Stacked 22 mm high, these sheets form the stator core of a three-phase motor with 24 coils, one to a tooth, each of 36 turns of wire 0.79 over the enamel, in layers of ten at most, with 0.25 insulation on the slot walls. About the motor's axis, the stack slides into a 146 bore, is keyed by a 3 mm pin centred 73 from the axis, and surrounds a 115 rotor with a 0.6 gap, whose 20 magnets each span 15.6 and put about 0.9 T into the gap. The yearly need is enough sheets for 400 stators.

At 0.5 thick a stack takes 44 sheets, so 17,600 a year, and a stamping die pays. M400-50A is a common motor grade.

The slots are 9 deep, because ten turns take 7.9 and the insulation 0.5. The teeth are 7.5 wide with parallel sides, which keeps the coil's layers straight. Each tooth gathers the flux of a 15.2 pitch: 0.9 × 15.2 / 7.5 = 1.8 T. Behind a slot the back iron narrows to 3.7 and carries half a magnet's flux, 0.9 × 15.6 / 2 / 3.7 = 1.9 T. Both are close to saturation, the price of leaving room for copper.

The tooth tips leave a mouth of 2.2 for the wire. The key notch lies behind a tooth, where the back iron is widest. The outside is 145.9, for a bonded slide fit.

The model, in build123d:

```python
"""Large stator lamination."""

from collections import namedtuple
from math import cos, radians, sin
from types import SimpleNamespace
from build123d import *

Bolts = namedtuple("Bolts", "circle count start m length")  # a bolt circle: diameter, screws, first angle, thread, screw length
Thread = namedtuple("Thread", "pitch clearance counterbore head_d head_h key")
METRIC = {
    2: Thread(0.4, 2.4, 4.4, 3.8, 2, 1.5),
    2.5: Thread(0.45, 2.9, 5, 4.5, 2.5, 2),
    3: Thread(0.5, 3.4, 6, 5.5, 3, 2.5),
    4: Thread(0.7, 4.5, 8, 7, 4, 3),
}
SIZES = dict(
    name=("Large", "Small"),
    stand=((70, 0, 0), (-94, 0, 3)),  # where the middle of the hub's end lies
    facing=(-6.5, 6),
    pose=(0, 13),
    bore=(50, 35),
    # rear hub
    hub_d=(75, 58),
    hub_h=(29, 24),
    hub_end_d=(69, 55),
    hub_seal_h=(4.5, 4),
    hub_spigot_d=(61, 45),
    hub_bolts=(Bolts(68, 4, 45, 3, 10), Bolts(51.5, 4, 45, 3, 10)),
    # rear housing
    band_d=(170, 126),
    band_h=(18.5, 16),
    lug_pitch=(132, 100),  # a square
    lug_r=(8, 6.5),
    lug_hole=(6.6, 5.5),
    earth_x=(-49, -37.5),
    gutter_d=(128, 97),  # the leads' way under the end windings
    gutter_w=(16, 12),
    block_lift=(1.5, 0.5),
    # wall and flange
    wall_d=(163, 122),
    wall_h=(25.5, 19),
    rear_bolts=(Bolts(155, 6, 0, 4, 20), Bolts(116.5, 8, 22.5, 2.5, 16)),
    flange_d=(166, 125),
    flange_h=(9, 7.5),
    step_d=(None, 107),
    step_h=(0, 3.5),
    flange_bolts=(Bolts(155, 4, 36, 4, 12), Bolts(116, 3, 79, 3, 10)),
    spot_face_d=(14, None),
    # output
    collar_d=(124, 92),
    collar_h=(5, 6.5),
    ring_h=(9.5, 7.5),
    recess_d=(98, 75),  # H7 pilot for the next link
    recess_h=(3, 2.5),
    ring_bolts=(Bolts(111, 6, 0, 4, 10), Bolts(83.5, 6, 0, 3, 10)),
    load_bolts=(Bolts(116, 12, 15, 4, None), Bolts(86, 6, 30, 3, None)),  # threads for the next link
    ring_dowel_angle=(30, 15),
    pin_d=(4, 3),  # H7 holes that clock the links on both sides
    load_pin_angle=(90, 105),
    # crossed roller bearings RA9008 and RA7008, lip seals G55x63x5 and G40x47x4
    bearing_id=(90, 70),
    bearing_od=(106, 86),
    outer_bolts=(Bolts(115, 12, 0, 4, 8), Bolts(93.5, 12, 0, 3, 8)),
    clamp_d=(127, 103),
    sleeve_d=(55, 40),
    seal_d=(63, 47),
    seal_h=(5, 4),
    # shaft and rotor
    tail_d=(68, 52),
    rotor_bolts=(Bolts(79, 12, 0, 4, 16), Bolts(61, 12, 0, 3, 12)),
    rotor_d=(115, 85),
    magnet_t=(3, 2.5),
    yoke_t=(4.5, 3.5),
    web_t=(9.5, 8),
    track_d=(82, 62),
    # stator
    stator_d=(146, 110),
    sheets=(44, 32),  # the stack is gauged under the press, to a sheet
    tooth_w=(7.5, 5.4),
    shoe_t=(1.6, 1.3),
    slot_depth=(9, 7.4),
    slot_mouth=(2.2, 2),
    wire=(0.71, 0.53),
    wire_od=(0.79, 0.6),  # over the enamel
    layers=((10, 10, 10, 6), (11, 11, 11, 6)),  # turns; the last lies at the slot's back, which leaves the needle a lane of 2.4 and 1.9
    # ratings
    rated_nm=(5, 1.8),
    peak_nm=(15, 5.4),
    top_speed=(1440, 2880),
    axial_n=(2000, 1000),
    radial_n=(1700, 820),
    tilt_nm=(42, 28),
)
ROOT = 0.4
PILOT = 0.1
RUNNING_GAP = 0.5  # between turning and fixed metal
SLEEVE_SEAT_H = 12
GUIDE_STEP = 0.3
SEAL_SINK = 1
STOCK = 1.5
CAST_R = 3
FLOOR_T = 4
HUB_PAD_H = 0.5
BOSS_H = 3.5
WALL_SINK = 2  # the wall's foot in the rear housing
PAD_PROUD = 1.5  # the connector pad, off the wall
SHOULDER = 1.5
NOSE_H = 2  # the output ring's pilot on the shaft
LABYRINTH_H = 1
CORD_STRETCH = 0.4
BEARING_W = 8
BEARING_LAND = 2
CLAMP_T = BEARING_W / 2
JOURNAL_PLAY = 0.02  # the preloaded bearing takes no tight fit: the journal is ground so much under its bore, to IT5
DOWEL_HOLE = 3.1
REAR_DOWEL_ANGLE, FLANGE_DOWEL_ANGLE, ROTOR_DOWEL_ANGLE, BASE_PIN_ANGLE = 30, 160, 15, 90
SLOTS = 24
AIR_GAP = 0.6
SHEET_T = 0.5
TOOTH_ANGLE = 360 / SLOTS
KEY_ANGLE = 90 + TOOTH_ANGLE / 2  # behind a tooth
CAGE_KEY_W = 2
LINER_T = 0.25
LINER_PROUD = 0.4
CHEEK_T = 1
FENCE_T = 1
FENCE_PROUD = 0.2
WINDING_GAP = 0.8  # over the upper insulator
PHASES = [(8, 7, 13, 14, 19, 20, 1, 2), (9, 10, 15, 16, 21, 22, 3, 4), (11, 12, 17, 18, 23, 0, 5, 6)]  # teeth, from lead to star point
SENSED_TEETH = [min(teeth[:2]) for teeth in PHASES]  # a thermistor lies between the first two coils of each phase
SPLICE_T = 1.4
THERMISTOR_D = 1.6
THERMISTOR_IN = 2
CARRIER_T = 2.5
SENSOR_H, SENSOR_GAP = 3.5, 0.8  # the read head bears 0.3 more or less gap
HEAD_ANGLE = 0
BOARD_HOLES = [(-16, -1), (16, -1)]  # the read head has the same
BOSS_M = 2.5
PLUG_H = 4
PLUG_GRIP = 6
PLUG_POLES = [2.5 * k for k in (2, 1, 0, -1, -2)]
LEAD_D = 1.4


def frame(column):
    """One frame size: its column of the table, and what follows from it. Levels (z_...) count from the hub's end."""
    f = SimpleNamespace(**{key: pair[column] for key, pair in SIZES.items()})
    f.z_floor = f.hub_h + FLOOR_T
    f.z_boss = f.z_floor + BOSS_H
    f.z_block = f.hub_h + f.block_lift
    f.z_wall = f.hub_h + f.band_h - WALL_SINK
    f.z_flange = f.hub_h + f.band_h + f.wall_h
    f.z_deck = f.z_flange + f.flange_h + f.step_h
    f.z_collar = f.z_deck - LABYRINTH_H + RUNNING_GAP
    f.z_ring = f.z_deck + f.collar_h
    f.z_top = f.z_ring + f.ring_h
    f.z_bearing = f.z_deck - LABYRINTH_H - SHOULDER - BEARING_W
    f.z_clamp = f.z_bearing - CLAMP_T
    f.stack_h = f.sheets * SHEET_T
    f.coil_build = len(f.layers) * f.wire_od
    f.end_turn_h = CHEEK_T + f.coil_build + FENCE_PROUD
    f.z_stack_top = f.z_clamp - WINDING_GAP - f.end_turn_h
    f.z_stack = f.z_stack_top - f.stack_h
    f.z_disc = f.z_boss + SENSOR_H + SENSOR_GAP
    f.z_tail = f.z_disc + METRIC[BOSS_M].head_h + CARRIER_T
    f.hub_top = f.z_floor
    f.z_sleeve = f.hub_top - SLEEVE_SEAT_H
    f.z_seal = f.z_ring + NOSE_H - SEAL_SINK - f.seal_h
    f.z_plug = f.z_floor + HUB_PAD_H + PLUG_H / 2
    f.sleeve_l = f.z_ring + NOSE_H + RUNNING_GAP - f.z_sleeve
    f.track_from = f.z_seal - f.z_sleeve - 1
    f.guide_d = f.sleeve_d + 2 * GUIDE_STEP
    f.shaft_bore = f.sleeve_d + 2 * RUNNING_GAP
    f.nose_d = f.seal_d + 8
    f.tail_end_d = f.tail_d - 1
    f.journal_d = f.bearing_id - JOURNAL_PLAY
    f.inner_land_d = f.bearing_id + 2 * BEARING_LAND
    f.outer_land_d = f.bearing_od - 2 * BEARING_LAND - 1
    f.jack_bolts = f.flange_bolts._replace(count=2, start=0)
    f.carrier_bolts = Bolts((f.tail_end_d + f.shaft_bore) / 2, 4, 45, BOSS_M, 6)
    f.spigot_d = f.stator_d - 2 * SHOULDER
    f.spigot_h = f.z_flange - f.z_clamp
    f.cord_groove_d = f.spigot_d + CORD_STRETCH
    f.room_d = f.stator_d + 1
    f.hub_pad_d = f.hub_bolts.circle + 8
    f.plug_y = f.hub_pad_d / 2 + 2
    f.pad_y = f.wall_d / 2 + PAD_PROUD
    f.band_reach = f.pad_y - f.room_d / 2 + STOCK + CAST_R + 1  # from the connector pad to the open floor
    f.yoke_d = f.rotor_d - 2 * f.magnet_t
    f.cage_key_r = (f.yoke_d + CAGE_KEY_W + PILOT) / 2
    f.stator_bore = f.rotor_d + 2 * AIR_GAP
    f.shoe_r = f.stator_bore / 2 + f.shoe_t
    f.back_r = f.shoe_r + f.slot_depth
    f.coil_r = (f.shoe_r + f.back_r) / 2
    f.coil_l = f.slot_depth - 2 * LINER_T
    f.coil_w = f.tooth_w + 2 * LINER_T + 2 * f.coil_build
    f.liner_l = f.stack_h + 2 * LINER_PROUD
    f.liner_lip = (f.shoe_r * sin(radians(TOOTH_ANGLE / 2)) - f.slot_mouth / 2) / cos(radians(TOOTH_ANGLE / 2)) - f.tooth_w / 2
    f.insulator_r = f.back_r / cos(radians(TOOTH_ANGLE / 2)) + FENCE_T
    f.crossover_r = f.insulator_r + SPLICE_T / 2
    f.z_crossover = f.z_stack - CHEEK_T - f.coil_build / 2
    bead = f.shoe_r + THERMISTOR_IN, f.coil_w / 2 - f.wire_od + THERMISTOR_D / 2
    f.thermistors = [turned(bead, tooth_angle(tooth)) for tooth in SENSED_TEETH]
    f.rim_r = (f.gutter_d + f.gutter_w) / 2
    f.span_r, f.z_span = f.back_r - 4, f.z_stack - f.end_turn_h - LEAD_D / 2 - 0.2  # the stator's leads, on their way under the rotor
    starts = [f.thermistors[0], *(polar(2 * f.span_r, tooth_angle(teeth[0])) for teeth in PHASES), f.thermistors[-1]]
    f.spans = [(Vector(*start, f.z_span), Vector(-PLUG_GRIP - 8, f.plug_y + pole, f.z_span)) for start, pole in zip(starts, PLUG_POLES)]
    f.earth_at = (f.earth_x, 0)
    f.board_bosses = [(x, y - f.track_d / 2) for x, y in BOARD_HOLES]
    f.head_bosses = [turned(boss, HEAD_ANGLE + 90) for boss in f.board_bosses]
    f.bosses = [f.earth_at, *f.board_bosses, *f.head_bosses]
    f.lugs = [(x * f.lug_pitch / 2, y * f.lug_pitch / 2) for x, y in ((1, 1), (-1, 1), (-1, -1), (1, -1))]
    f.rear_dowel = polar(f.rear_bolts.circle, REAR_DOWEL_ANGLE)
    f.flange_dowel = polar(f.flange_bolts.circle, FLANGE_DOWEL_ANGLE)
    f.rotor_dowel = polar(f.rotor_bolts.circle, ROTOR_DOWEL_ANGLE)
    f.ring_dowel = polar(f.ring_bolts.circle, f.ring_dowel_angle)
    f.base_pin = polar(f.rear_bolts.circle, BASE_PIN_ANGLE)
    f.load_pin = polar(f.load_bolts.circle, f.load_pin_angle)
    f.key_at = polar(f.stator_d, KEY_ANGLE)
    # the levels on which the screws' heads bear
    f.z_rear_seat = f.hub_h + METRIC[f.rear_bolts.m].head_h + 0.2
    f.z_flange_seat = f.z_flange + f.flange_h - METRIC[f.flange_bolts.m].head_h
    f.z_ring_seat = f.z_top - METRIC[f.ring_bolts.m].head_h - 0.3
    # tapped depths
    f.hub_thread = thread_depth(f.hub_bolts.m, f.hub_bolts.length - FLOOR_T - HUB_PAD_H)
    f.rear_thread = thread_depth(f.rear_bolts.m, f.rear_bolts.length - (f.z_wall - f.z_rear_seat))
    f.flange_thread = thread_depth(f.flange_bolts.m, f.flange_bolts.length - (f.z_flange_seat - f.z_flange))
    f.clamp_thread = thread_depth(f.outer_bolts.m, f.outer_bolts.length - CLAMP_T)
    f.rotor_thread = thread_depth(f.rotor_bolts.m, f.rotor_bolts.length - f.web_t)
    f.carrier_thread = thread_depth(BOSS_M, f.carrier_bolts.length - CARRIER_T)
    f.place = Location(f.stand, (0, 0, f.facing))
    return f


def polar(diameter, angle):
    return diameter / 2 * cos(radians(angle)), diameter / 2 * sin(radians(angle))


def turned(at, angle):
    at = Vector(at).rotate(Axis.Z, angle)
    return at.X, at.Y


def tooth_angle(tooth):
    return (tooth + 0.5) * TOOTH_ANGLE


def thread_depth(m, engaged):
    """A blind thread runs on past the screw's tip."""
    return round(engaged + 1.7 * METRIC[m].pitch, 1)


LARGE, SMALL = FRAMES = frame(0), frame(1)


def beside_tooth(f, r, off=0):
    """A point of the slot about the x axis: r along the tooth at its +y side, and so far off that tooth's flank."""
    return turned((r, -f.tooth_w / 2 - off), TOOTH_ANGLE / 2)


def slot_back(r):
    return r / cos(radians(TOOTH_ANGLE / 2)), 0


def slot_corners(f):
    """One slot, about the x axis, from the bore outward and back."""
    side = [beside_tooth(f, f.back_r), beside_tooth(f, f.shoe_r), beside_tooth(f, f.shoe_r, f.liner_lip), (f.stator_bore / 2 - 1, f.slot_mouth / 2)]
    return [(x, -y) for x, y in reversed(side)] + [slot_back(f.back_r)] + side


def slots_sketch(f):
    with BuildSketch() as slot:
        Polygon(*slot_corners(f), align=None)
        fillet(slot.vertices().filter_by(lambda v: abs(v.Y) > f.slot_mouth / 2 + 0.1), ROOT)
    with BuildSketch() as slots:
        with PolarLocations(0, SLOTS):
            add(slot.sketch)
    return slots.sketch


L = LARGE
f = L

with BuildPart() as lamination:
    with BuildSketch():
        Circle((f.stator_d - PILOT) / 2)
        Circle(f.stator_bore / 2, mode=Mode.SUBTRACT)
        add(slots_sketch(f), mode=Mode.SUBTRACT)
        with Locations(f.key_at):
            Circle(DOWEL_HOLE / 2, mode=Mode.SUBTRACT)
    extrude(amount=SHEET_T)

result = lamination.part
```
